- Mounted on a lifting carriage, it carries the moving end of an energy chain and two hose couplings.
- Datum: carriage's front face (x forward), middle plane (y), swivel axis (z).
- Carriage: steel, y ±63. On its front face a 96 mm bearing flange is centred on the axis, and a motor's top is at z −146.
- Guides beside the carriage, with screw heads out to y 103.
- Energy chain bracket: seat at x −84, facing forward; four M4 at y 242 and 280, z −31 and −11.
- Cable clamp: M6 at y 200, z −18. Hose clamp: M6 at y 292, z 23. Same seat.
- Coupling lugs, 28 mm wide, 6 mm thick, undersides at z −94: one ends at x 0, y −113, the other at x −90, y 170.
- Fixed box: reaches forward to x −140.
- Load: 100 N downward at y 261. Wet; 30 a year.

The chain's seat lies 84 mm behind the carriage's face, so a flat arm can't reach both. A Z does: along the carriage's front, back at y 125, then outward. The step passes outside the guides' screw heads, and the outer leg stays 50 mm ahead of the fixed box.

It is one 6 mm S235 blank, laser-cut, folded twice and welded to the carriage. The front leg is 52 mm high and lies between flange and motor. Its top edge, at z −52, passes 4 mm under the flange and stays unwelded for 25 mm to each side of the middle plane; a leg 4 mm higher would touch the flange and leave no room for weld, paint or a leg set slightly high. The step is stressed most, because the load twists it: 100 N at 136 mm is 13.6 Nm, and on 52 × 6² / 3 = 624 mm³ that makes 22 N/mm².

The front leg runs on to y −128 so that the near coupling's lug can be welded to its rear face; the far lug sits behind the outer leg. That leg rises toward its end to reach the hose clamp, and has the 4.5 and 6.6 mm holes for bracket and clamps. A narrow upright strip stands just outside the step.

The model, in CadQuery:

```python
"""Hose arm, drawn in the machine's coordinates: the brief's datum lies at x 498, y 0, z 2280."""

import cadquery as cq

CLEAR = {3: 3.4, 4: 4.5, 5: 5.5, 6: 6.6, 8: 9, 10: 11}  # ISO 273 medium
drag_y = 261
drag_h = 40
drag_r = 100
drag_x = 236
drag_ends = [(drag_x, 1640), (drag_x + 2 * drag_r, 2235)]  # both strands hang plumb over the whole lift
drag_holes = [(y, z) for y in (-19, 19) for z in (14, 34)]
corner_clamp_z = 2303
corner_clamp_off = 14
carriage_x = (448, 498)
arm_t = 6
arm_y = 125
arm_z = (2176, 2228)  # the top edge passes 4 under the bearing's flange, and is not welded within 25 of the middle plane
arm_clamp_at = (200, 2262)


def prism(base, corners, depth):
    """A prism through corners (u, v), or (u, v, radius) where they are rounded."""
    body = base.polyline([c[:2] for c in corners]).close().extrude(depth)
    for r in sorted({c[2] for c in corners if len(c) > 2}):
        spots = [base.plane.toWorldCoords((c[0], c[1], depth / 2)) for c in corners if len(c) > 2 and c[2] == r]
        body = body.edges().filter(lambda e: any((e.Center() - s).Length < 1e-3 for s in spots)).fillet(r)
    return body


drag_back_x, hose_corner = drag_ends[1][0] - drag_h / 2 - 2, (drag_ends[1][0], 278, 2396)
corner_clamp_y = hose_corner[1] + corner_clamp_off

x0, x1, y1, top = drag_back_x - arm_t / 2, carriage_x[1] + arm_t / 2, corner_clamp_y + 10, drag_ends[1][1] + 46
h = arm_t / 2
r_in, r_out = arm_t, 2 * arm_t
sheet = prism(
    cq.Workplane("XY", origin=(0, 0, 2070)),
    [(x1 + h, -128), (x1 + h, arm_y + h, r_out), (x0 + h, arm_y + h, r_in), (x0 + h, y1),
     (x0 - h, y1), (x0 - h, arm_y - h, r_out), (x1 - h, arm_y - h, r_in), (x1 - h, -128)],
    250,
)

y0 = arm_y + 10
side = prism(
    cq.Workplane("YZ", origin=(380, 0, 0)),
    [(-130, arm_z[0]), (y0, arm_z[0]), (y0, 2075, 3), (y0 + 18, 2075, 3), (y0 + 18, arm_z[0], 4), (190, arm_z[0], 6),
     (y1, drag_ends[1][1] + 2, 4), (y1, corner_clamp_z + 12, 4), (y1 - 34, corner_clamp_z + 12, 4), (y1 - 34, top, 4),
     (200, top, 6), (y0 + 18, 2310, 3), (y0, 2310, 3), (y0, arm_z[1]), (-130, arm_z[1])],
    140,
)

back = cq.Workplane("YZ", origin=(drag_back_x - arm_t, 0, 0))
drag_bores = (
    back.pushPoints([(drag_y + y, drag_ends[1][1] + z) for y, z in drag_holes])
    .circle(CLEAR[4] / 2)
    .extrude(arm_t)
)
clamp_bores = (
    back.pushPoints([arm_clamp_at, (corner_clamp_y, corner_clamp_z)])
    .circle(CLEAR[6] / 2)
    .extrude(arm_t)
)

result = sheet.intersect(side).cut(drag_bores).cut(clamp_bores)
```
